- Connects a milling head to a robot's tool flange. Every gram counts as payload.
- Datum: centre of the flange face; x toward the cutter, z into the robot.
- Flange: recess 100 H7, 8 mm deep; six M10 threads on a 160 mm circle, the first at 30° from x; a 10 mm pin at x 80 that stands 12 mm proud.
- Head: two upright plates, 20 mm thick and 190 mm apart inside, from x −130 to 150, their upper edges level with the flange face. They are fixed to this part's flanks.
- Room: down to z −40 and back to x −140, where the spindle begins.
- Load: 75 kg hanging 250 mm below, in any attitude, and 400 N at the cutter, 560 mm below and 260 mm forward.
- Position must return after the head is taken apart.
- 200 a year.

The moment at the flange is 75 × 9.81 × 0.25 + 400 × 0.56 = 410 N m. Over 190 mm of width that is about 2.2 kN at each flank, which a solid aluminium plate takes easily. It is milled from 6061-T6.

The plate is 280 x 190 x 30 mm and ends at x 150 with the side plates. A lip of 25 mm past them would carry nothing and take 0.38 kg of the payload. A round boss of 99.96 mm, 6 mm high, centres it in the flange. The pin enters a slot along x, 10 E8 wide, 11 mm long and 13 mm deep, so that it doesn't fight the boss. A round hole of 10.2 mm would spare the boss too, but lets the plate turn by 0.1 mm either way at the pin, which is 0.3 mm at the cutter, 260 mm from the axis: the position doesn't return once the plate has been off the flange. The slot brings this down to under 0.1 mm either way at the cutter. The boss, turned to h7, has up to 0.11 mm of play in the recess. With the pin as pivot, half of that adds 0.055 × 180 / 80 = 0.12 mm either way, so the slot alone still leaves nearly 0.2 mm. Each time the plate is fitted, it must therefore be pushed toward +y, at the boss and at the pin, while its screws are tightened.

A thickness of 30 mm gives room for M10 threads in the flanks, four on each side at mid-height. They are spaced unevenly along x to miss the six flange screws. Two reamed 10 mm holes on each flank take dowels. These carry the cutting force and bring the side plates back to the same place.

The part in build123d (millimetres):

```python
"""Head adapter."""

import math
from typing import NamedTuple
from build123d import *

LEAD_IN = 1
EDGE_BREAK = 0.4  # on the open cut edges of pieces that aren't tumbled
SLIP = 0.04
PITCH = {3: 0.5, 4: 0.7, 5: 0.8, 6: 1, 8: 1.25, 10: 1.5, 12: 1.75, 16: 2, 20: 2.5, 24: 3}
CLEAR = {3: 3.4, 4: 4.5, 5: 5.5, 6: 6.6, 8: 9, 10: 11, 12: 13.5, 16: 17.5, 20: 22, 24: 25}
SCREW_HEAD = {3: (5.5, 2.5), 4: (7, 3), 5: (8.5, 4), 6: (10, 5), 8: (13, 6), 10: (16, 8), 12: (18, 10), 16: (24, 14), 20: (30, 17), 24: (36, 19)}  # ISO 4762: across, key
POINT = 0.3  # length of a drill's point, in diameters
FOOT = (Align.CENTER, Align.CENTER, Align.MIN)
SIDES = {"+y": 1, "-y": -1}


def facing(way, x=0, y=0, z=0):
    """The plane at a point that looks along a named axis."""
    normal = [(way[1] == axis) * (1 if way[0] == "+" else -1) for axis in "xyz"]
    return Plane(origin=(x, y, z), x_dir=(0, 1, 0) if way[1] == "x" else (1, 0, 0), z_dir=normal)


def polar(radius, angle):
    return radius * math.cos(math.radians(angle)), radius * math.sin(math.radians(angle))


def circle_of(count, diameter, first=0):
    return [polar(diameter / 2, first + 360 * k / count) for k in range(count)]


def corners_of(x, y):
    return [(x, y), (-x, y), (-x, -y), (x, -y)]


def rounded(points):
    """Arcs (start, middle, end, radius) for a polygon of corners (x, y) or (x, y, radius); a sharp corner has radius 0, a hollow one a negative radius."""
    arcs = []
    for before, corner, after in zip(points[-1:] + points, points, points[1:] + points[:1]):
        at, r = Vector(corner[:2]), corner[2] if len(corner) > 2 else 0
        back, on = (Vector(before[:2]) - at).normalized(), (Vector(after[:2]) - at).normalized()
        half = math.radians(back.get_angle(on)) / 2
        spots = [at + back * r / math.tan(half), at + (back + on).normalized() * (r / math.sin(half) - r), at + on * r / math.tan(half)] if r else [at] * 3
        arcs.append((*[(p.X, p.Y) for p in spots], r if on.cross(back).Z > 0 else -r))
    return arcs


def edges_of(arcs):
    """Such arcs and the straights between them, in their order."""
    edges = []
    for (start, middle, end, r), following in zip(arcs, arcs[1:] + arcs[:1]):
        if r:
            edges.append(Edge.make_three_point_arc(start, middle, end))
        if math.dist(end, following[0]) > 1e-4:
            edges.append(Edge.make_line(end, following[0]))
    return edges


def sketch(arcs, plane=Plane.XY):
    return plane.location * Face(Wire(edges_of(arcs)))


def oblong(length, width, radius=0, x=0, y=0):
    return [(x + u, y + v, radius) for u, v in corners_of(length / 2, width / 2)]


def turned(outline, plane=Plane.XY):
    """A half-section (r, z) revolved about the plane's normal."""
    with BuildPart() as piece:
        revolve(sketch(rounded(outline), Plane.XZ), Axis.Z)
    return plane.location * piece.part


def slab(arcs, plane, height, taper=0):
    """An outline pulled along the plane's normal."""
    with BuildPart() as piece:
        extrude(sketch(arcs, plane), height, dir=plane.z_dir, taper=taper)
    return piece.part


class Holes(NamedTuple):
    """Like holes that start on a plane and run against its normal."""
    plane: Plane
    spots: list
    d: float
    depth: float  # of the full diameter, or of the thread
    pitch: float = 0
    sink: tuple = ()  # counterbore or spot face: diameter, depth
    reamed: bool = False

    @property
    def core(self):
        return round(self.d - self.pitch + 0.01, 1) if self.pitch else self.d - self.reamed * (0.2 if self.d < 12 else 0.5)

    @property
    def drilled(self):
        return self.depth + 3 * self.pitch

    def places(self, lift=0):
        return [self.plane.location * Pos(u, v, lift) for u, v in self.spots]

    def cutters(self):
        outline = [(0, 1), (0, -self.drilled - POINT * self.core), (self.core / 2, -self.drilled)]
        outline += [(self.core / 2, -self.depth), (self.d / 2, -self.depth)] if self.pitch else [(self.d / 2, -self.depth)] if self.reamed else []
        outline += [(self.d / 2, -self.sink[1]), (self.sink[0] / 2, -self.sink[1]), (self.sink[0] / 2, 1)] if self.sink else [(self.d / 2, 1)]
        cutter = turned(outline)
        return [place * cutter for place in self.places()]

    def threads(self):
        top = -self.sink[1] if self.sink else 0
        return [{"male": False, "d": self.d, "pitch": self.pitch, "from": list(a.position), "to": list(b.position)} for a, b in zip(self.places(top), self.places(-self.depth))]


def tapped(plane, spots, size, depth, sink=(), pitch=0):
    return Holes(plane, spots, size, depth, pitch or PITCH[size], sink)


def cleared(plane, spots, size, depth, sink=0):
    """Clearance holes through a wall, counterbored if sink is given."""
    return Holes(plane, spots, CLEAR[size], depth + 1, sink=(SCREW_HEAD[size][0] + (2 if size < 16 else 4), sink) if sink else ())


def reamed(plane, spots, d, depth):
    return Holes(plane, spots, d, depth, reamed=True)


def drilling(*groups):
    return [cutter for holes in groups for cutter in holes.cutters()]


ISO_CIRCLE = 160
ISO_PILOT = 100
ISO_PIN = 10
ISO_SPOTS = circle_of(6, ISO_CIRCLE, 30)
ADAPTER_BACK = -130
ADAPTER_FRONT = 150
HEAD_W = 190
ADAPTER_T = 30
MOUNT_T = 30
ADAPTER_XS, MOUNT_XS = (-100, -30, 50, 120), (-65, 0, 65)
ADAPTER_PINS = (-65, 85)
MOUNT_PINS = (-85, 85)
HEAD_DOWEL = (10, 35)
ADAPTER_OUTLINE = oblong(ADAPTER_FRONT - ADAPTER_BACK, HEAD_W, x=(ADAPTER_FRONT + ADAPTER_BACK) / 2)
ADAPTER_PILOT = 6
ADAPTER_SCREW_HOLES = cleared(facing("-z", z=-ADAPTER_T), ISO_SPOTS, 10, ADAPTER_T)
ADAPTER_SIDE_HOLES = [tapped(facing(side, 0, y * HEAD_W / 2, -ADAPTER_T / 2), [(x, 0) for x in ADAPTER_XS], 10, 21) for side, y in SIDES.items()]
ADAPTER_PIN_SLOT, PIN_SLOT_DEPTH = oblong(ISO_PIN + 1, ISO_PIN + SLIP, (ISO_PIN + SLIP) / 2, x=ISO_CIRCLE / 2), 13  # 10 E8 wide, drawn inside that range; it sets the angle, and its length spares the boss
MOUNT_SIDE_HOLES = [tapped(facing(side, 0, y * HEAD_W / 2, MOUNT_T / 2), [(x, 0) for x in MOUNT_XS], 10, 21) for side, y in SIDES.items()]
ADAPTER_DOWEL_HOLES, MOUNT_DOWEL_HOLES = ([reamed(holes.plane, [(x, 0) for x in pins], HEAD_DOWEL[0], 17) for holes in edges] for edges, pins in ((ADAPTER_SIDE_HOLES, ADAPTER_PINS), (MOUNT_SIDE_HOLES, MOUNT_PINS)))

with BuildPart() as adapter:
    add(slab(rounded(ADAPTER_OUTLINE), Plane.XY, -ADAPTER_T))
    chamfer(adapter.faces().filter_by(Axis.Z).edges(), EDGE_BREAK)
    Cylinder((ISO_PILOT - SLIP) / 2, ADAPTER_PILOT, align=FOOT)
    chamfer(adapter.edges().sort_by(Axis.Z)[-1], LEAD_IN)
    add(slab(rounded(ADAPTER_PIN_SLOT), Plane.XY, -PIN_SLOT_DEPTH), mode=Mode.SUBTRACT)
    add(drilling(ADAPTER_SCREW_HOLES, *ADAPTER_SIDE_HOLES, *ADAPTER_DOWEL_HOLES), mode=Mode.SUBTRACT)

result = adapter.part
```
